We need the half of a robot's right forearm cover that faces the body. It hides two servos and their leads and must let their heat out.

Datum: the forearm's axis at elbow height; distances are downward, and inward means toward the body.

- The outer half is already fixed to the frame. Both meet on the fore-aft plane through the axis, where it is 70 deep at 72.5, 64 from 118 to 150, 70 at 180, 36 of them ahead of the axis, and 63.5 at 226, 32.5 of them ahead.
- It offers pilot holes for 2.9 mm thread-forming screws at 152, 23 ahead of and behind the axis.
- Above 71.5 the elbow's cover begins. The forearm twists ±170° against it.
- Twist servo: radius 22 round the axis, from 88 to 130.
- Wrist servo: 44 in diameter, lying across at 185, its end 24 inward. Leads leave that end at 171 and need 10 mm.
- Wrist knuckle: at 240, radius 9, to 17 inward. The wrist swings there, 45° forward and 60° back, and its ear beside the knuckle reaches 22.5 inward.

Often knocked. 150 a year.

Nothing on the frame's inner side offers a thread, so this half is screwed to the outer one. Two bosses at 152 carry the screws, with 6.6 mm wells for the driver.

Printed PA12, painted, suits a handed shell with bosses, wells and slits that point in different directions. A pair of moulds would stand idle most of the year. The wall is 2.5 mm, but only 1.8 mm on the bevel of the pad described below.

The top is round, 35 mm in radius, so the seam to the elbow stays even as the forearm twists. Further down the section turns squarer round the wrist servo. Over that servo's end a round pad stands out to 42 mm from the axis, which leaves 15.5 mm inside for the lead that runs down to the wrist. At 171, where both leads leave the servo, they are above the pad and have 11 mm, still over the 10 that they need.

Behind, fifteen slits of 1.2 mm in a ring let warm air out beside the servo. The lower edge is notched up to 216, so the wrist can swing.

CAD program (CadQuery, mm):

```python
"""Right inner forearm cover.

It is drawn as a left one, with x outward, y backward and z up from the brief's datum, so the brief's downward distances are negative here. The last step mirrors it.
"""

import math
import cadquery as cq

WALL = 2.5


def polar(r, angle, about=(0, 0)):
    return about[0] + r * math.cos(math.radians(angle)), about[1] + r * math.sin(math.radians(angle))


def oval(x0, x1, y0, y1, n):
    """Evenly spaced points round a section; n is 2 for an ellipse and 6 for nearly square."""
    swell = lambda t: math.copysign(abs(t) ** (2 / n), t)
    fine = [((x0 + x1 + (x1 - x0) * swell(u)) / 2, (y0 + y1 + (y1 - y0) * swell(v)) / 2) for u, v in (polar(1, 180 + k) for k in range(361))]
    run = [0]
    for a, b in zip(fine, fine[1:]):
        run.append(run[-1] + math.dist(a, b))
    spots = [(sum(r <= s for r in run) - 1, s) for s in (run[-1] * ((k - 3) % 24) / 24 for k in range(24))]
    return [tuple(a + (b - a) * (s - run[i]) / (run[i + 1] - run[i]) for a, b in zip(fine[i], fine[i + 1])) for i, s in spots]


def even(rows, count):
    """Rows at even steps, on curves that pass through the given ones and never overshoot them."""
    steps = [math.hypot(b[0] - a[0], max(abs(v - u) for u, v in zip(a[1:5], b[1:5]))) for a, b in zip(rows, rows[1:])]
    rates = [[(v - u) / h for u, v in zip(a, b)] for a, b, h in zip(rows, rows[1:], steps)]
    slopes = [rates[0], *([2 * p * q / (p + q) if p * q > 0 else 0 for p, q in zip(a, b)] for a, b in zip(rates, rates[1:])), rates[-1]]
    out = []
    for i in range(count):
        s, k = i * sum(steps) / (count - 1), 0
        while k < len(steps) - 1 and s > steps[k]:
            s, k = s - steps[k], k + 1
        t, h = s / steps[k], steps[k]
        out.append([(1 + 2 * t) * (1 - t) ** 2 * a + t * (1 - t) ** 2 * h * p + t * t * (3 - 2 * t) * b + t * t * (t - 1) * h * q
                    for a, b, p, q in zip(rows[k], rows[k + 1], slopes[k], slopes[k + 1])])
    return out


def body(rows, wall=0, ends=(1, 1), count=16):
    """A smooth solid through rising rows (z, x0, x1, y0, y1, n).
    With wall it is the room inside, which runs on past its two ends by the given lengths."""
    if wall:
        near = [(rows[max(k - 1, 0)], rows[min(k + 1, len(rows) - 1)]) for k in range(len(rows))]
        rows = [[r[0], *(r[i] + wall * min(math.hypot(1, (b[i] - a[i]) / (b[0] - a[0])), 2.5) * (1 if i % 2 else -1) for i in range(1, 5)), *r[5:]]
                for r, (a, b) in zip(rows, near)]
        rows[0][0] -= ends[0]
        rows[-1][0] += ends[1]
    loops = [[cq.Vector(u, v, r[0]) for u, v in oval(*r[1:])] for r in even(rows, count)]
    wires = [cq.Wire.assembleEdges([cq.Edge.makeSpline(p, periodic=True, parameters=list(range(len(p) + 1)))]) for p in loops]
    return cq.Workplane(obj=cq.Solid.makeLoft(wires))


ELBOW_SEAM = -72
FOREARM_ROWS = [(-226, -37, 40.5, -32.5, 31, 4.5), (-205, -39, 41, -35, 34, 4.2), (-180, -39, 41, -36, 34, 3.6), (-150, -34, 38, -32, 32, 2.8),
                (-118, -33, 36, -32, 32, 2.2), (ELBOW_SEAM - 0.5, -35, 35, -35, 35, 2)]
FOREARM_PAD_Z, FOREARM_PAD_X, FOREARM_VENT = -197, -42, (-13, -188)


def forearm_skin(wall=0):
    """A round bevelled pad stands over the inner end of the wrist's servo."""
    deep = 8 + 2 * wall  # inside, the pad runs on into the room and leaves no ledge
    pad = (
        cq.Workplane("XY", origin=(FOREARM_PAD_X, 0, FOREARM_PAD_Z))
        .polyline([(wall, 0), (wall, 19), *((x, 27 - wall) for x in sorted({8, deep})), (deep, 0)])
        .close()
        .revolve(360, (0, 0, 0), (1, 0, 0))
    )
    return body(FOREARM_ROWS, wall, count=12).union(pad)


BOSS_D, WELL_D, COVER_GRIP = 10, 6.6, 3
FOREARM_SHELL_Z = -152
FOREARM_SHELL_BOLTS = [(-23, 0), (23, 0)]

# A skin as a shell, with a boss standing in from its wall at each screw
bosses = (
    cq.Workplane("YZ", origin=(0, 0, FOREARM_SHELL_Z))
    .pushPoints(FOREARM_SHELL_BOLTS)
    .circle(BOSS_D / 2)
    .extrude(130, both=True)
)
room = forearm_skin(WALL).cut(bosses)
inner_half = cq.Workplane("XY").box(60, 100, 200, centered=(False, True, False)).translate((-60, 0, -250))
cover = forearm_skin().cut(room).intersect(inner_half)

# Screw holes, and a well for the driver at each
screw_holes = (
    cq.Workplane("YZ", origin=(0, 0, FOREARM_SHELL_Z))
    .pushPoints(FOREARM_SHELL_BOLTS)
    .circle(1.7)
    .extrude(-COVER_GRIP)
)
wells = (
    cq.Workplane("YZ", origin=(-COVER_GRIP, 0, FOREARM_SHELL_Z))
    .pushPoints(FOREARM_SHELL_BOLTS)
    .circle(WELL_D / 2)
    .extrude(-100)
)
cover = cover.cut(screw_holes).cut(wells)

# Ring of vent slots in the back
vents = (
    cq.Workplane("XZ", origin=(FOREARM_VENT[0], 25, FOREARM_VENT[1]))
    .polarArray(8.75, 0, 360, 15)
    .slot2D(4.7, 1.2)
    .extrude(-25)
)
cover = cover.cut(vents)

# Small hole in the middle of the pad
pad_hole = cq.Workplane("YZ", origin=(-50, 0, FOREARM_PAD_Z)).circle(1.25).extrude(20)
cover = cover.cut(pad_hole)

# Rounded notch across the wrist end
notch = cq.Workplane("XY").box(53, 100, 24).edges("|Y").fillet(9).translate((1.5, 0, -228))
cover = cover.cut(notch)

result = cover.mirror("YZ")
```
